Design the gear wheel that rolls a robot's forearm. It closes the rear end of a hollow spindle. Distances count backward from the spindle's end face.

- The face has six M6 threads, 13 deep, on a 62 mm circle, and an O-ring of 49.5 mm mean diameter.
- Round the spindle sits a bearing ring of 80 mm bore that stands 3 mm past the face; the wheel must clamp it. A spacer in front of the ring is ground 0.01 mm longer than the room that the measured spindle, wheel and rings leave it, so that the ring is tight when the faces meet.
- Inside, the wheel holds a shaft's ball bearing, 42 × 7 mm, at 0 to 7, and its lip seal, 47 × 7, at 16 to 23. A 33.6 mm snap ring turns between them.
- The pinion has 17 teeth, module 1.5, 20 degrees, from 12 to 32, at 78 mm centres. Backlash is 0.06, half from each gear; the pinion can be shifted, and is set to that backlash at the wheel's tightest place.
- Room: 95 mm diameter up to 9, then 140; other gears begin at 35, and a 38 mm hub in the middle at 26.

Peak torque is 140 N m, reversing, in oil. 400 a year.

Centres of 78 mm at module 1.5 give 104 teeth, so the wheel has 87 and a tip circle of 133.5 mm. The teeth are 18 mm wide, inside the pinion's 20.

In front of them an 85 mm hub presses on the bearing ring, and a 79.98 mm spigot, 3 mm long, enters the ring's bore and centres the wheel. Its face closes on the O-ring. The inside steps from 42 mm for the bearing to 39 mm, which clears the snap ring, and to 47 mm for the seal, open to the rear.

Six M6 screws sit in 7 mm deep counterbores, so no head comes near the next gear. At 9 kN each and a friction of 0.15 they hold 250 N m, against 140. The teeth carry 140 / 0.065 = 2.15 kN, or about 185 MPa in bending.

Reversing load and a long life call for case-hardened 16MnCr5. The blank is turned and drilled, then hobbed. Bearing seat and spigot are ground after hardening, because both must run true with the teeth.

The model, in build123d:

```python
"""Roll wheel. z = 0 is its rear face, and z runs forward to the spindle's end face at 31. The constants are places along the forearm, where that end face is at 179."""

import math
from collections import namedtuple
from build123d import *

X, Y, Z = Vector(1, 0, 0), Vector(0, 1, 0), Vector(0, 0, 1)
PITCH = {3: 0.5, 4: 0.7, 5: 0.8, 6: 1, 8: 1.25, 10: 1.5, 12: 1.75, 16: 2, 20: 2.5}  # ISO 261, coarse
CLEARANCE = {3: 3.4, 4: 4.5, 5: 5.5, 6: 6.6, 8: 9, 10: 11, 12: 13.5, 16: 17.5}  # ISO 273, medium
COUNTERBORE = {4: 8, 5: 10, 6: 11, 8: 15, 10: 18, 12: 20, 16: 36}
SUNK_HEAD = 2.24  # ISO 10642, times the thread
CAP = "ISO4762"
SUNK = "ISO10642"
KEY_DEPTH = {3: (1.8, 1.4), 4: (2.5, 1.8), 5: (3, 2.3), 6: (3.5, 2.8)}  # DIN 6885: in the shaft, in the hub
DRILL_POINT = 140
PRESSURE_ANGLE = 20
LEAD_IN = 0.5
RING_LEAD, RING_LEAD_ANGLE = 1.5, 20  # ISO 3601-2: the cone by which an O-ring enters its bore
RING_FLARE = RING_LEAD * math.tan(math.radians(RING_LEAD_ANGLE))
PRESS = 0.03
PILOT_PLAY = 0.02  # of the wheel's spigot in the bearing ring's bore
Holes = namedtuple("Holes", "at out d depth kind through", defaults=("drill", False))  # drill, tap, ream, flat or sink
Seat = namedtuple("Seat", "at out d depth cored fit sealed", defaults=(0, False, False))  # a bore, opened from the cored diameter; sealed: an O-ring enters it
Pad = namedtuple("Pad", "at out d high inner", defaults=(0,))  # a round face, cleared to that height
Flat = namedtuple("Flat", "at out along length width high")  # an open face
Pocket = namedtuple("Pocket", "at out along circles depth")  # its outline runs round the circles
BackSeat = namedtuple("BackSeat", "at out d width lead flare")  # a seat behind a narrower bore; at: its open end, which has a lead-in; out: toward its shoulder
Lead = namedtuple("Lead", "at out d sealed", defaults=(False,))  # the lead-in of a bore that is cut from its other end
Groove = namedtuple("Groove", "at out d")  # in a face, for an O-ring of that mean diameter


def circle_of(centre, across, up, d, angles):
    """Points on a bolt circle; angles count from across toward up."""
    return [Vector(centre) + (across * math.cos(math.radians(a)) + up * math.sin(math.radians(a))) * d / 2 for a in angles]


def spaced(count, first=0.0):
    return [first + 360 * k / count for k in range(count)]


def polar(radius, angle):
    return radius * math.cos(math.radians(angle)), radius * math.sin(math.radians(angle))


def tap_drill(d):
    return round(d - PITCH[d] + 0.01, 1)


def point(frame, *p):
    return (frame * Pos(*p)).position


def way(frame, *v):
    return point(frame, *v) - frame.position


def stand(at, z, x=None):
    """The place of a piece whose own z points along z."""
    return Plane(at, x_dir=x, z_dir=z).location


class Bolts(namedtuple("Bolts", "at out d length grip head", defaults=(CAP,))):
    """A set of screws. at: where they enter the tapped face; grip: from there to under the heads."""

    def clear(self, sunk=0.0):
        """Clearance holes, counterbored from that far above the heads' seat."""
        seats = [Vector(p) + self.out * self.grip for p in self.at]
        holes = [Holes(seats, self.out, CLEARANCE[self.d], self.grip, "drill", True)]
        if self.head == SUNK:
            return holes + [Holes(seats, self.out, SUNK_HEAD * self.d, SUNK_HEAD * self.d / 2, "sink")]
        return [Holes([p + self.out * sunk for p in seats], self.out, COUNTERBORE[self.d], sunk, "flat")] * bool(sunk) + holes

    def tapped(self, through=0.0):
        return [Holes(self.at, self.out, self.d, through or math.ceil(self.length - self.grip + 1.5 * PITCH[self.d]), "tap", bool(through))]

    def moved(self, frame):
        return self._replace(at=[point(frame, p) for p in self.at], out=way(frame, self.out))

    def places(self):
        return [stand(Vector(p) + self.out * self.grip, self.out) for p in self.at]


class Turned:
    """A round piece. Steps are (diameter, from, to) or single corners (diameter, at), measured along its axis in the link; drilled names the bores that stay as drilled; recesses are grooves in the bore."""

    def __init__(self, axis, outside, inside=(), grooves=(), edge=LEAD_IN, drilled=(), recesses=()):
        self.start, self.edge, self.drilled = outside[0][1], edge, drilled
        self.outside, self.inside = ([(step[0], z - self.start) for step in steps for z in step[1:]] for steps in (outside, inside))
        self.grooves, self.recesses = ([(d, a - self.start, b - self.start) for d, a, b in cuts] for cuts in (grooves, recesses))
        self.length = self.outside[-1][1]
        self.place = axis * Pos(0, 0, self.start)

    def corners(self):
        """The half section as (radius, z), with a lead-in chamfer on each square outer corner."""
        bore = self.inside or [(0, 0), (0, self.length)]
        loop = [Vector(d / 2, z) for d, z in self.outside + bore[::-1]]
        loop = [p for p, q in zip(loop, loop[1:] + loop[:1]) if (p - q).length > 1e-6]
        out = []
        for before, here, after in zip(loop[-1:] + loop, loop, loop[1:] + loop[:1]):
            a, b = here - before, after - here
            size = min(self.edge, 0.4 * a.length, 0.4 * b.length)
            square = a.normalized().cross(b.normalized()).Z > 0.999 and here.X > 0 and size > 0.1 and 2 * here.X not in self.drilled
            out += [here - a.normalized() * size, here + b.normalized() * size] if square else [here]
        return [(p.X, p.Y) for p in out]

    def section(self):
        with BuildSketch(Plane.XZ) as half:
            Polygon(*self.corners(), align=None)
            for d, a, b in self.grooves:
                with Locations((d / 2, a)):
                    Rectangle(d, b - a, align=Align.MIN, mode=Mode.SUBTRACT)
            for d, a, b in self.recesses:
                with Locations((0, a)):
                    Rectangle(d / 2, b - a, align=Align.MIN, mode=Mode.SUBTRACT)
        return half.sketch

    def own(self, features):
        return within(self.place, features)


def within(place, features):
    """Features given in a link, as a piece at that place sees them."""
    back = place.inverse()
    seen = [f._replace(at=[point(back, p) for p in f.at] if isinstance(f.at, list) else point(back, f.at), out=way(back, f.out)) for f in features]
    return [f._replace(along=way(back, f.along)) if "along" in f._fields else f for f in seen]


class Spur(namedtuple("Spur", "module teeth start end backlash")):
    """The backlash is the pair's, and half of it comes off each gear's teeth."""

    @property
    def span(self):
        return self.start, self.end

    @property
    def tip(self):
        return self.module * (self.teeth + 2)

    def centres(self, other):
        return self.module * (self.teeth + other.teeth) / 2

    def meshing(self, wheel, bearing, turned=0.0):
        """How far this gear is turned to mesh with a wheel from which it lies at that bearing."""
        return bearing + 180 + (180 + (bearing - turned) * wheel.teeth) / self.teeth


def half_tooth(teeth, radius, thinner):
    """Half the angle that an involute tooth fills at a radius; radius and thinning are given in modules."""
    pressure = math.radians(PRESSURE_ANGLE)
    local = math.acos(min(1, teeth / 2 * math.cos(pressure) / radius))
    return (math.pi / 2 - thinner) / teeth + math.tan(pressure) - pressure - math.tan(local) + local


class Key(namedtuple("Key", "shaft width length middle")):
    """DIN 6885 A, on the +x side of its shaft."""

    def seat(self, piece):
        reach = (self.length - self.width) / 2
        return [Pocket((self.shaft / 2, 0, self.middle - piece.start), X, Z, [(-reach, 0, self.width / 2), (reach, 0, self.width / 2)], KEY_DEPTH[self.width][0])]

    def place(self, piece):
        return piece.place * stand((self.shaft / 2 - KEY_DEPTH[self.width][0], 0, self.middle - piece.start), X, Z)

    @property
    def reach(self):
        return self.shaft / 2 + KEY_DEPTH[self.width][1]


def tangents(circles):
    """The straight stretches of an outline that runs anticlockwise round circles."""
    lines = []
    for (x0, y0, r0), (x1, y1, r1) in zip(circles, circles[1:] + circles[:1]):
        angle = math.atan2(y1 - y0, x1 - x0) - math.acos((r0 - r1) / math.hypot(x1 - x0, y1 - y0))
        normal = Vector(math.cos(angle), math.sin(angle))
        lines.append((Vector(x0, y0) + normal * r0, Vector(x1, y1) + normal * r1))
    return lines


FOREARM_LENGTH = 795
UPRIGHT = Location()
ALONG = Plane.YZ.location
Bearing = namedtuple("Bearing", "bore outside width")
ROLL_BEARING = Bearing(80, 100, 10)
SHAFT_BEARING = Bearing(30, 42, 7)
STUB_SEAL = Bearing(30, 47, 7)
CORD_DEPTH = 1.2
CORD_WIDTH = 2
DRIVE_BACKLASH = 0.06
WRIST_BACKLASH = 0.08  # on fixed, dowelled centres: takes 0.11 of error
ROLL_TEETH = Spur(1.5, 87, 148, 166, DRIVE_BACKLASH)
SUN_TEETH, WRIST_TEETH = Spur(1, 28, 625, 635, WRIST_BACKLASH), Spur(1, 52, -170, -160, WRIST_BACKLASH)
INNER_SUN_TEETH = SUN_TEETH._replace(start=638, end=648)
ROLL_BEARINGS = (176, 256)
SPINDLE_END = 179
SHAFT_ROOM = 39
REAR_SEAL_X, REAR_BEARING_X = 163, SPINDLE_END - SHAFT_BEARING.width
ROLL_WHEEL = Turned(ALONG, [(ROLL_TEETH.tip, *ROLL_TEETH.span), (85, ROLL_TEETH.end, ROLL_BEARINGS[0]), (ROLL_BEARING.bore - PILOT_PLAY, ROLL_BEARINGS[0], SPINDLE_END)],
                    [(STUB_SEAL.outside, ROLL_TEETH.start, REAR_SEAL_X), (SHAFT_ROOM, REAR_SEAL_X, REAR_BEARING_X), (SHAFT_BEARING.outside, REAR_BEARING_X, SPINDLE_END)])
ROLL_WHEEL_BOLTS = Bolts(circle_of((SPINDLE_END, 0, 0), Y, Z, 62, spaced(6)), -X, 6, 35, 24)
WHEEL_END = INNER_SUN_TEETH.end - FOREARM_LENGTH
PINION_KEY = Key(14, 5, 18, 158)
WRIST_WHEEL = Turned(UPRIGHT, [(WRIST_TEETH.tip, *WRIST_TEETH.span), (28, WRIST_TEETH.end, WHEEL_END)], [(PINION_KEY.shaft - PRESS, WRIST_TEETH.start, WHEEL_END)], edge=0.3)


def outline(circles, plane=Plane.XY):
    """A sketch that runs round circles (x, y, radius)."""
    with BuildSketch(plane) as sketch:
        if len(circles) == 1:
            with Locations(circles[0][:2]):
                Circle(circles[0][2])
        else:
            lines = tangents(circles)
            with BuildLine():
                for (a, b), (c, _) in zip(lines, lines[1:] + lines[:1]):
                    Line(a, b)
                    TangentArc(b, c, tangent=b - a)
            make_face()
    return sketch.sketch


def polygon(corners, plane=Plane.XY):
    with BuildSketch(plane) as sketch:
        with BuildLine():
            Polyline(*[c[:2] for c in corners], close=True)
        make_face()
        for x, y, radius in (c for c in corners if len(c) > 2 and c[2]):
            fillet(sketch.vertices().sort_by_distance((x, y, 0))[0], radius)
    return sketch.sketch


def spun(corners, place=UPRIGHT, angle=360):
    """A solid of revolution through corners (radius, z, fillet)."""
    return place * Solid.revolve(polygon(corners, Plane.XZ).face(), angle, Axis.Z)


def drilled(holes):
    """The drill that goes first, and the depth of its full diameter."""
    if holes.kind == "tap":
        return tap_drill(holes.d), holes.depth + 2 * PITCH[holes.d]
    return (holes.d - 0.2, holes.depth + 1) if holes.kind == "ream" else (holes.d, holes.depth)


def hole_section(holes):
    """Half a hole, as (radius, z) under its mouth."""
    r, (drill, deep) = holes.d / 2, drilled(holes)
    if holes.kind == "sink":
        return [(0, 0), (r, 0), (0, -r)]
    mouth = [(0, 0), (r, 0), (r, -holes.depth)]
    if holes.through or holes.kind == "flat":
        return mouth + [(0, -holes.depth)]
    pilot = [(drill / 2, -holes.depth), (drill / 2, -deep)] if drill < holes.d else []
    return mouth + pilot + [(0, -deep - drill / 2 / math.tan(math.radians(DRILL_POINT / 2)))]


def cutters(feature):
    """What a feature takes away."""
    if isinstance(feature, Holes):
        hole = spun(hole_section(feature))
        return [stand(p, feature.out) * hole for p in feature.at]
    plane = Plane(feature.at, x_dir=getattr(feature, "along", None), z_dir=feature.out)
    if isinstance(feature, (Seat, Lead)):
        r, (flare, lead) = feature.d / 2, (RING_FLARE, RING_LEAD) if feature.sealed else (LEAD_IN * 0.6,) * 2
        mouth = [(r + flare, 0), (r, -lead)] if getattr(feature, "fit", True) else [(r, 0)]
        floor = [(r, -feature.depth), (0, -feature.depth)] if isinstance(feature, Seat) else [(0, -lead)]
        return [spun([(0, 0), *mouth, *floor], plane.location)]
    if isinstance(feature, BackSeat):
        r = feature.d / 2
        return [spun([(0, 0), (r + feature.flare, 0), (r, feature.lead), (r, feature.width), (0, feature.width)], plane.location)]
    if isinstance(feature, Groove):
        return [plane * ring(feature.d - CORD_WIDTH, feature.d + CORD_WIDTH, -CORD_DEPTH, 0)]
    if isinstance(feature, Pocket):
        return [Solid.extrude(outline(feature.circles, plane).face(), -feature.out * feature.depth)]
    if isinstance(feature, Flat):
        return [plane * Pos(-feature.length / 2, -feature.width / 2) * Solid.make_box(feature.length, feature.width, feature.high)]
    return [Solid.make_cylinder(feature.d / 2, feature.high if isinstance(feature, Pad) else feature.width, plane)]


def machine(*lists):
    """Cuts faces, seats and holes from the piece that is being built."""
    for features in lists:
        add([solid for feature in features for solid in cutters(feature)], mode=Mode.SUBTRACT)


def tooth_gaps(teeth, piece):
    """The ring of gaps that the hob leaves, from the start of the teeth to their end."""
    m, count = teeth.module, teeth.teeth
    root, top = count / 2 - 1.25, count / 2 + 1.1
    foot = max(root, count / 2 * math.cos(math.radians(PRESSURE_ANGLE)))
    arcs, edges = (foot, count / 2, top) if count < 60 else (foot, top), []
    for k in range(count):
        at = lambda radius, hand, k=k: Vector(polar(m * radius, 360 * k / count + hand * math.degrees(half_tooth(count, radius, teeth.backlash / 2 / m))))
        for hand in (-1, 1):
            edges += [Edge.make_three_point_arc(*[at(radius, hand) for radius in (a, (a + b) / 2, b)]) for a, b in zip(arcs, arcs[1:])]
            edges += [Edge.make_line(at(root, hand), at(foot, hand))] if foot > root else []
        edges += [Edge.make_line(at(top, -1), at(top, 1)), Edge.make_line(at(root, 1), at(root, -1, k + 1))]
    gaps = Face(Wire.make_circle(teeth.tip / 2 + m), [Wire(edges)])
    return Solid.extrude(Pos(0, 0, teeth.start - piece.start) * gaps, Z * (teeth.end - teeth.start))


def keyway(key, piece):
    return Pos(0, -key.width / 2, 0) * Solid.make_box(key.reach, key.width, piece.length)


def round_piece(piece, *cuts, teeth=None, key=None):
    """A turned blank with its hobbed teeth, its broached keyway and the holes and seats that follow."""
    with BuildPart() as part:
        revolve(piece.section(), Axis.Z)
        if teeth:
            add(tooth_gaps(teeth, piece), mode=Mode.SUBTRACT)
        if key:
            add(keyway(key, piece), mode=Mode.SUBTRACT)
        machine(*cuts)
    return part.part


ROLL_WHEEL_CUTS = ROLL_WHEEL.own(ROLL_WHEEL_BOLTS.clear(7))


def make_wrist_wheel():
    return round_piece(WRIST_WHEEL, teeth=WRIST_TEETH, key=PINION_KEY)


def ring(bore, outside, start, end):
    return spun([(bore / 2, start), (outside / 2, start), (outside / 2, end), (bore / 2, end)])


wheel = make_wrist_wheel()

result = round_piece(ROLL_WHEEL, ROLL_WHEEL_CUTS, teeth=ROLL_TEETH)
```
